Robot builders fix their own equipment to this top plate of a small indoor robot. Dimensions are from its centre, x along the body, y across.

- Support: two flanges along the sides, from y = ±54.5 to ±66.5, with M3 threads at (±61, ±59.5).
- End panels' lips begin at x = ±75 and stand 2.25 mm above the flanges. The plate should lie level with them within 0.5 mm.
- Load: 80 N in the middle, without lasting bend.
- A hobby servo hangs at (42.5, 0), where the body is free below: body 40.4 x 20 mm, lug holes on 49 x 10 mm. Thin ribs under the lugs, 1.5 mm thick, reach 54 mm overall.
- Users bolt on boards with M3 screws, use straps 25 and 45 mm wide, and pass leads inside.
- The flanges leave room for M3 nuts at x = −54, −38 and 9 (y = ±55), and x = 39 and 55 (y = ±54). They have 3.2 mm holes for M3 screws at (0, ±59.5).
- 1,500 a year; hole positions change often.

Changing hole positions point to laser cutting: a new pattern costs only a new file. The plate is 5052-H32 aluminium, powder coated, 149 x 133 mm, which leaves 0.5 mm to each lip.

At 2 mm thick it lies 0.25 mm below the lips. Strength asks for more. The openings leave 51 mm of metal along the centre line, and the span between flanges is 109 mm. Shared evenly, 80 N gives (80 × 109 / 4) / (51 × 2² / 6) = 64 MPa, about 0.4 of yield. But the middle is a strip only 13 mm wide, between the triangular opening and a slot, and the rest helps it only in part. Alone it would reach (80 × 109 / 4) / (13 × 2² / 6) = 252 MPa, 1.6 times yield, so the plate as drawn is not shown to bear the load. Before it is made, the sheet must become 2.5 mm thick: the strip alone then reaches 161 MPa, about yield, and the metal beside it brings that down. The plate then lies 0.25 mm above the lips, still within 0.5 mm.

The servo window is 41.2 x 20.6 mm with four 4.5 mm holes, and a 55 x 2 mm slit clears the lug ribs. Four slots 50 mm long take the wide straps; two across the plate, 31 and 36 mm long, take the narrow ones. Leads pass through a triangular opening and holes of 6 and 8 mm. There are 33 holes of 3.2 mm for M3 screws, ten of them over the nut room in the flanges.

CAD program (FreeCAD, mm):

```python
"""Deck."""

import FreeCAD as App
import Part
from FreeCAD import Vector

BODY_W = 133
SHEET = 2
M3_CLEAR = 3.4
SPARE_D = 3.2  # holes for the user's boards and sensors
SCREW_Y = 59.5  # line of the body screws
DECK_SCREW_X = 61
DECK_L = 149
CORNER_R = 1
SLOT_W = 5
CROSS_SLOTS = [(-49.5, 31, SLOT_W), (7, 36, 6)]  # x, length, width
LONG_SLOT_L = 50
SERVO_X = 42.5
LONG_SLOTS = [(-24, 35.5), (SERVO_X, 25)]  # x, y to each side
TRIANGLE_BASE_X, TRIANGLE_HALF, TRIANGLE_R = -36, 22, 5  # centres of the corner arcs
SERVO_L, SERVO_W, SERVO_R = 41.2, 20.6, 0.5  # window for a standard hobby servo, 40.4 x 20; the body is free for 28.5 below the deck's top
SERVO_HOLES, SERVO_HOLE_D = (49, 10), 4.5  # standard hobby servo lugs
SERVO_SLIT_L, SERVO_SLIT_W = 55, 2  # clears the ribs of the servo's lugs
LEAD_HOLES = [(-68.5, 19.5, 6), (-68.5, -15.5, 8)]  # x, y, d: for the user's leads
PAIRED_HOLES = [(-56.5, 26.5), (-2.5, 26.5), (-54, 55), (-38, 55), (0, SCREW_Y), (9, 55),
                (32.5, 34), (61.5, 34), (39, 39), (55, 39), (39, 54), (55, 54), (70.5, 40)]
SINGLE_HOLES = [(-44, 24.5), (-17, 25), (-52, 41.5), (-47, 48), (-7, 42), (-2, 42), (-51, -48)]


def both(*points):
    """Each point, and its mirror image across the x axis."""
    return [(x, side * y) for x, y in points for side in (-1, 1)]


def rounded_plate(x, length, width, radius):
    """Plate centred on (x, 0), with rounded upright edges."""
    box = Part.makeBox(length, width, SHEET, Vector(x - length / 2, -width / 2, 0))
    upright = [e for e in box.Edges if e.BoundBox.ZLength > SHEET / 2]
    return box.makeFillet(radius, upright)


def slot(x, y, length, width, angle=0):
    """Round-ended slot centred on (x, y); length is overall."""
    r = width / 2
    h = length / 2 - r
    wire = Part.Wire([
        Part.makeLine(Vector(-h, -r, 0), Vector(h, -r, 0)),
        Part.Arc(Vector(h, -r, 0), Vector(h + r, 0, 0), Vector(h, r, 0)).toShape(),
        Part.makeLine(Vector(h, r, 0), Vector(-h, r, 0)),
        Part.Arc(Vector(-h, r, 0), Vector(-h - r, 0, 0), Vector(-h, -r, 0)).toShape(),
    ])
    shape = Part.Face(wire).extrude(Vector(0, 0, SHEET))
    shape.Placement = App.Placement(Vector(x, y, 0), App.Rotation(Vector(0, 0, 1), angle))
    return shape


def hole(x, y, d):
    return Part.makeCylinder(d / 2, SHEET + 2, Vector(x, y, -1))


deck = rounded_plate(0, DECK_L, BODY_W, CORNER_R)
cuts = [hole(x, y, M3_CLEAR) for x, y in both((-DECK_SCREW_X, SCREW_Y), (DECK_SCREW_X, SCREW_Y))]

# openings and strap slots
triangle = Part.Face(Part.makePolygon([
    Vector(TRIANGLE_BASE_X, -TRIANGLE_HALF, 0),
    Vector(TRIANGLE_BASE_X + TRIANGLE_HALF, 0, 0),
    Vector(TRIANGLE_BASE_X, TRIANGLE_HALF, 0),
    Vector(TRIANGLE_BASE_X, -TRIANGLE_HALF, 0),
]))
cuts.append(triangle.makeOffset2D(TRIANGLE_R).extrude(Vector(0, 0, SHEET)))
for x, length, width in CROSS_SLOTS:
    cuts.append(slot(x, 0, length, width, 90))
for x, y in both(*LONG_SLOTS):
    cuts.append(slot(x, y, LONG_SLOT_L, SLOT_W))
cuts.append(rounded_plate(SERVO_X, SERVO_L, SERVO_W, SERVO_R))
cuts.append(slot(SERVO_X, 0, SERVO_SLIT_L, SERVO_SLIT_W))

for side in (-1, 1):
    for x, y in both((SERVO_X + side * SERVO_HOLES[0] / 2, SERVO_HOLES[1] / 2)):
        cuts.append(hole(x, y, SERVO_HOLE_D))
for x, y, d in LEAD_HOLES:
    cuts.append(hole(x, y, d))
for x, y in both(*PAIRED_HOLES) + SINGLE_HOLES:
    cuts.append(hole(x, y, SPARE_D))

result = deck.cut(cuts).removeSplitter()
Part.show(result)
```
